A throwing wheel has to sit firmly on a thin motor shaft, yet come off with a screwdriver when its rubber is worn. Design the link between them.

Zero is the wheel's mid-plane, minus toward the motor. The motor's bearing boss ends at -8.2. From it comes a knurled shaft of 2.3 mm, which ends at -1.5. The wheel's nylon hub has a six-sided socket, 6.2 mm across flats at its mouth and 6.06 at its floor, open at -5 and closed at +3; the floor of the socket must rest on your part. An M2.5 x 6 screw enters from the other side, with its head bearing at +5.

It runs at 13,000 rpm. Torque is 7 mN m in use and 35 mN m at stall; each ball pushes sideways with 30 N at zero. The link stays on the motor for life, so it must run true. Two per launcher, 24,000 a year.

The socket asks for a hexagon, so the part starts as brass bar of 6 mm across flats and only its ends and bore are turned. Brass cuts fast, holds a small thread and doesn't creep loose as a plastic would.

It runs from -7.5 to +3. That leaves 0.7 mm to the motor's boss and puts the far end against the socket's floor, so the screw pulls the wheel to a fixed place. The flats carry the torque; the screw only clamps.

The shaft side is bored 2.25 mm, 0.05 under the knurled shaft, which grips over nearly 6 mm. The bore is also what centres the wheel, so it must run true to the flats. From the other end comes an M2.5 thread, 4.8 mm deep. The screw reaches -1, so it has 4 mm of thread and stops 0.5 mm short of the shaft. Both ends are chamfered, to enter the socket easily.

CAD program (build123d, mm):

```python
"""Wheel adapter. Hexagon bar, pressed on the knurled motor shaft and tapped M2.5 for the wheel screw."""

import math
from build123d import *

DRAFT = 0.6
ADAPTER_AF = 6
ADAPTER_SPAN = (-7.5, 3)
ADAPTER_BORE = 2.25
ADAPTER_BORE_DEPTH = 6.3
ADAPTER_THREAD = 4.8
X, Y, Z = "X", "Y", "Z"


def spot(axis, a, b, level):
    """The point (a, b) of a sketch across the axis: (y, z) across X, (x, z) across Y, (x, y) across Z."""
    return Vector({X: (level, a, b), Y: (a, level, b), Z: (a, b, level)}[axis])


def polar(centre, radius, angle):
    return centre[0] + radius * math.cos(math.radians(angle)), centre[1] + radius * math.sin(math.radians(angle))


def lean(length, draft=DRAFT):
    return abs(length) * math.tan(math.radians(draft))


def hexagon(across):
    return [polar((0, 0), across / math.sqrt(3), 60 * k) for k in range(6)]


def outline(axis, points, level, inset=0.0, slopes=(0, 0)):
    """A sketch through corners (a, b) or (a, b, radius), moved inward by inset, on a plane that may slope."""
    flat = [Vector(p[0], p[1]) for p in points]
    sense = math.copysign(1, sum(p.cross(q).Z for p, q in zip(flat, flat[1:] + flat[:1])))
    place = lambda v: spot(axis, v.X, v.Y, level + slopes[0] * v.X + slopes[1] * v.Y)
    corners = []
    for k, p in enumerate(flat):
        come, go = (p - flat[k - 1]).normalized(), (flat[(k + 1) % len(flat)] - p).normalized()
        turn = math.atan2(come.cross(go).Z, come.dot(go))
        p = p + Vector(-come.Y - go.Y, come.X + go.X) * (sense * inset / (1 + come.dot(go)))
        radius = points[k][2] if len(points[k]) > 2 else 0
        if radius:
            radius = max(radius - inset * sense * math.copysign(1, turn), 0.2)
            reach, bulge = radius * math.tan(abs(turn) / 2), radius / math.cos(turn / 2) - radius
            corners.append([p - come * reach, p + (go - come).normalized() * bulge, p + go * reach])
        else:
            corners.append([p])
    edges = []
    for corner, following in zip(corners, corners[1:] + corners[:1]):
        if len(corner) == 3:
            edges.append(Edge.make_three_point_arc(*map(place, corner)))
        if (following[0] - corner[-1]).length > 1e-6:
            edges.append(Edge.make_line(place(corner[-1]), place(following[0])))
    return Face(Wire(edges))


def pad(axis, points, start, end, draft=DRAFT, inset=0.0, mode=Mode.ADD):
    """Extrudes an outline from one level to another; it narrows by the draft on its way."""
    sketch = outline(axis, points, start, inset)
    if not draft:
        return extrude(sketch, abs(end - start), dir=spot(axis, 0, 0, end - start), mode=mode)
    return loft([sketch, outline(axis, points, end, inset + lean(end - start, draft))], ruled=True, mode=mode)


def boss(axis, centres, d, start, end, draft=DRAFT, mode=Mode.ADD):
    """Round bosses of diameter d at their root."""
    planes = [Plane(spot(axis, a, b, start), z_dir=spot(axis, 0, 0, end - start)) for a, b in centres]
    height = abs(end - start)
    if draft:
        return add([Solid.make_cone(d / 2, d / 2 - lean(height, draft), height, plane) for plane in planes], mode=mode)
    return add([Solid.make_cylinder(d / 2, height, plane) for plane in planes], mode=mode)


def hole(axis, centres, d, start, end, draft=0):
    return boss(axis, centres, d, start, end, draft, Mode.SUBTRACT)


def turned(points, mode=Mode.ADD):
    """Revolves a section of (radius, z) about z."""
    return revolve(outline(Y, points, 0), Axis.Z, mode=mode)


ADAPTER_FACE = ADAPTER_AF - 0.2

low, high = ADAPTER_SPAN
with BuildPart() as adapter:
    pad(Z, hexagon(ADAPTER_AF), low, high, 0)
    turned([(0, low), (ADAPTER_FACE / 2, low), (ADAPTER_FACE / 2 + 1, low + 1), (ADAPTER_FACE / 2 + 1, high - 1), (ADAPTER_FACE / 2, high), (0, high)], Mode.INTERSECT)
    hole(Z, [(0, 0)], 2.05, low, high)
    hole(Z, [(0, 0)], ADAPTER_BORE, low, low + ADAPTER_BORE_DEPTH)
    hole(Z, [(0, 0)], 2.5, high, high - ADAPTER_THREAD)

result = adapter.part
```
